The welded stand of a foil-slitting machine needs a rail across the middle of its top frame to carry the table; 40 are made a year, and the stand is powder coated after welding. Measured from the rail's middle, front face and underside, the side rails have their inner faces at x ±383 and are 40 mm high, level with this rail above and below; a 2 mm partition is welded under it, 4 to 6 behind the front face, and a cable duct lies flat on the rear face, held by M4 screws at x −30 and 290, 20 up. Two table pads, 80 mm square, are welded on top, centred at x −120 and 110 and 16 in front of the front face, and together bring half the weight of a 450 kg machine, 2.2 kN.

The rail spans 766 mm between the side rails, and must lie level with them. I choose S235 square tube 40 × 40 × 3, sawn square at both ends, as it welds well and has the side rails' height.

With 1.1 kN on each pad, the largest bending moment is 1.09 kN × 0.273 m = 298 N m. Divided by the 4.5 cm³ that the tube keeps at its vent hole, that is 66 MPa, under a third of the yield stress. The pads' centres lie 36 mm in front of the rail's axis, so they also twist it, with 2.2 kN × 36 mm / 2 = 40 N m at each end. In a tube with 37 mm between the middles of its walls, that is 40 N m / (2 × 13.7 cm² × 3 mm) = 5 MPa of shear, which hardly counts.

Welding closes both ends, so no nut can be held inside for the duct's screws. The rear wall therefore has two 6 mm holes for M4 blind rivet nuts, countersunk 0.5 so that the heads lie flush and the duct sits flat. These holes are plugged for powder coating. A 4 mm vent in the underside, clear of the partition, then lets out the air that the oven heats.

CAD program (FreeCAD, mm):

```python
"""Cross top rail. The origin is the tube's centre, 20 behind the front face and 20 above the underside; +y points to the rear."""

import FreeCAD as App
import Part
from FreeCAD import Vector

RIVET_HOLE = 6
RIVET_SINK = 0.5
TUBE, TUBE_WALL, TUBE_R = 40, 3, 4
VENT = 4  # lets the air out of a tube that is welded shut
FRAME_X = 423
HEADER_X, HEADER_L = 130, 380


def duct_holes(length):
    return (-(length / 2 - 30), length / 2 - 30)


def rounded_bar(length, size, radius):
    bar = Part.makeBox(length, size, size, Vector(-length / 2, -size / 2, -size / 2))
    corners = [e for e in bar.Edges if abs(e.Length - length) < 1e-6]
    return bar.makeFillet(radius, corners)


def rivet_nut_holes(shape, places):
    """Into the +y side."""
    inward = Vector(0, -1, 0)
    for place in places:
        shape = shape.cut(Part.makeCylinder(RIVET_HOLE / 2, TUBE_WALL, place, inward))
        shape = shape.cut(Part.makeCone(RIVET_HOLE / 2 + RIVET_SINK, RIVET_HOLE / 2, RIVET_SINK, place, inward))
    return shape


def square_tube(length, underside=()):
    """Along x."""
    tube = rounded_bar(length, TUBE, TUBE_R)
    tube = tube.cut(rounded_bar(length, TUBE - 2 * TUBE_WALL, TUBE_R - TUBE_WALL))
    for x, y, diameter in underside:
        tube = tube.cut(Part.makeCylinder(diameter / 2, TUBE_WALL, Vector(x, y, -TUBE / 2)))
    return tube


rail = square_tube(2 * (FRAME_X - TUBE), underside=[(0, 0, VENT)])
rail = rivet_nut_holes(rail, [Vector(HEADER_X + x, TUBE / 2, 0) for x in duct_holes(HEADER_L)])

result = rail
Part.show(result)
```
